- What it does: joins a flexible oil-drain pipe to a turbocharger's bearing housing.
- Housing face: flat, with a 13 mm oil outlet midway between two M6 threads 38 mm apart. The bolts have 10 mm hexagon heads, 4 mm high.
- A thin metal gasket lies between, with its sealing bead at 17 mm diameter.
- The pipe begins with a corrugated stainless length. Its plain end has a 16.1 mm bore, must overlap by 4 mm, and starts 14 mm from the gasket.
- Oil falls through by gravity, so the bore must not narrow below the outlet's.
- Hot oil inside, road splash outside, engine vibration throughout.
- 100,000 a year.

Flange and neck are one investment casting in 304 stainless. It needs no plating, and it brazes well to the stainless hose. A stamped flange with a tube would add another brazed joint in a part that shakes.

The bore is 13 mm, the same as the outlet, so there is no step to hold oil. The neck is 16 mm outside, which leaves a 1.5 mm wall and 0.05 mm all round for the braze. It ends 18 mm from the gasket, and the 4 mm lap lies well above the bolt heads.

The flange is a slim oval, 51 by 22 mm and 5 mm thick. Its middle has an 11 mm radius and covers the gasket's bead; the ears have 6.5 mm round 6.6 mm holes. A 1.5 mm cone thickens the neck's foot, where vibration bends it most, and still leaves over 3 mm to the bolt heads. The gasket face is ground flat after casting. The neck's last 5 mm are cast 0.5 mm over on diameter and turned to 16 mm, +0/-0.03: as cast, the diameter would vary by about 0.1 mm either way, which could close the braze gap altogether.

The model, in CadQuery:

```python
"""Drain flange."""

from math import asin, cos, sin
import cadquery as cq

DRAIN_BORE = 13
DRAIN_PITCH = 38
TUBE_D = 16
OVAL_T = 5
DRAIN_NECK = 18
DRAIN_OVAL = (DRAIN_PITCH, 11, 6.5)


def oval(pitch, r, ear):
    """A two-bolt flange, long along x."""
    lean = asin((r - ear) / (pitch / 2))
    x, y = r * sin(lean), r * cos(lean)
    ear_x, ear_y = pitch / 2 + ear * sin(lean), ear * cos(lean)
    tip = pitch / 2 + ear
    return (
        cq.Workplane("XY")
        .moveTo(-x, y)
        .threePointArc((0, r), (x, y))
        .lineTo(ear_x, ear_y)
        .threePointArc((tip, 0), (ear_x, -ear_y))
        .lineTo(x, -y)
        .threePointArc((0, -r), (-x, -y))
        .lineTo(-ear_x, -ear_y)
        .threePointArc((-tip, 0), (-ear_x, ear_y))
        .close()
    )


neck = (
    cq.Workplane("XZ")
    .polyline([(0, OVAL_T), (TUBE_D / 2 + 1.5, OVAL_T), (TUBE_D / 2, OVAL_T + 1.5), (TUBE_D / 2, DRAIN_NECK), (0, DRAIN_NECK)])
    .close()
    .revolve(360, (0, 0), (0, 1))
)
bore = cq.Workplane("XY").circle(DRAIN_BORE / 2).extrude(DRAIN_NECK)
bolt_holes = cq.Workplane("XY").rarray(DRAIN_PITCH, 1, 2, 1).circle(6.6 / 2).extrude(OVAL_T)

result = oval(*DRAIN_OVAL).extrude(OVAL_T).union(neck).cut(bore).cut(bolt_holes)
```
